A robot's suction plate can rise 10 mm on a ball spline, against a spring. What's missing is the piece above the spring. It has to hold the spring's upper end, stop the nut after its 10 mm, and keep dust off the shaft's ball tracks.

Heights are measured down from the tool flange, on the spline's axis:

- Shaft: 20 across.
- Fixed disc above: flat underside at 26, with screw heads from a radius of 15 outward.
- Nut: 30 across, its top at 51 when down.
- Spring: 32.6 inside and 39.4 outside at its ground ends, its top end at 39. It pushes with 133 N, and 191 N when fully pressed.

If the arm presses on, the stop may see 500 N. The shaft is lightly oiled. One per gripper, so 400 a year.

All three jobs lie on one axis, so one turned piece can do them. A neck 22.5 across reaches up to the fixed disc at 26, inside the screw heads. Below it a flange, 40 across and 2 thick, takes the spring.

The stop face lies at 41, exactly 10 above the nut. From there a skirt hangs down to 52. It overlaps the nut by 1 mm even when the nut is down, so the tracks above the nut are always covered. The skirt's wall is 1 mm: inside it clears the nut by 0.2 all round, and outside it centres the spring's end with 0.1 of play all round.

The neck's chamfered end still has about 27 mm² of face, so 500 N and the spring's 191 N together make about 26 MPa. The bore is 20.1 and slides on; the spring alone holds the piece up.

303 stainless turns cleanly in two chuckings and needs no coating beside the oiled shaft.

The model, in CadQuery:

```python
"""Spring seat."""

import cadquery as cq

LEAD_IN = 0.5

STEM_SEAT = -26
SPLINE_D, SPRING_TOP, SPRING_SEAT_D, SPRING_SEAT_T = 20, -39, 40, 2
BUSH_D = 30
FLOAT = 10
BUSH_TOP = -51
SPRING_SEAT = [(SPLINE_D + 0.1, STEM_SEAT), (SPLINE_D + 2.5, STEM_SEAT), (SPLINE_D + 2.5, SPRING_TOP + SPRING_SEAT_T), (SPRING_SEAT_D, SPRING_TOP + SPRING_SEAT_T), (SPRING_SEAT_D, SPRING_TOP),
               (BUSH_D + 2.4, SPRING_TOP), (BUSH_D + 2.4, BUSH_TOP - 1), (BUSH_D + 0.4, BUSH_TOP - 1), (BUSH_D + 0.4, BUSH_TOP + FLOAT), (SPLINE_D + 0.1, BUSH_TOP + FLOAT)]  # its skirt covers the ball tracks

piece = (
    cq.Workplane("XZ")
    .polyline([(d / 2, z) for d, z in SPRING_SEAT])
    .close()
    .revolve(360, (0, 0), (0, 1))
)

# Square outer corners get a lead-in, smaller on the thin walls
piece = piece.faces(">Z").edges().chamfer(0.4)
piece = piece.faces("<Z").edges().chamfer(0.3)
piece = piece.edges("%CIRCLE").edges(cq.selectors.RadiusNthSelector(-1)).chamfer(LEAD_IN)
piece = piece.edges("%CIRCLE").edges(cq.selectors.RadiusNthSelector(0)).edges("<Z").chamfer(LEAD_IN)

result = piece
```
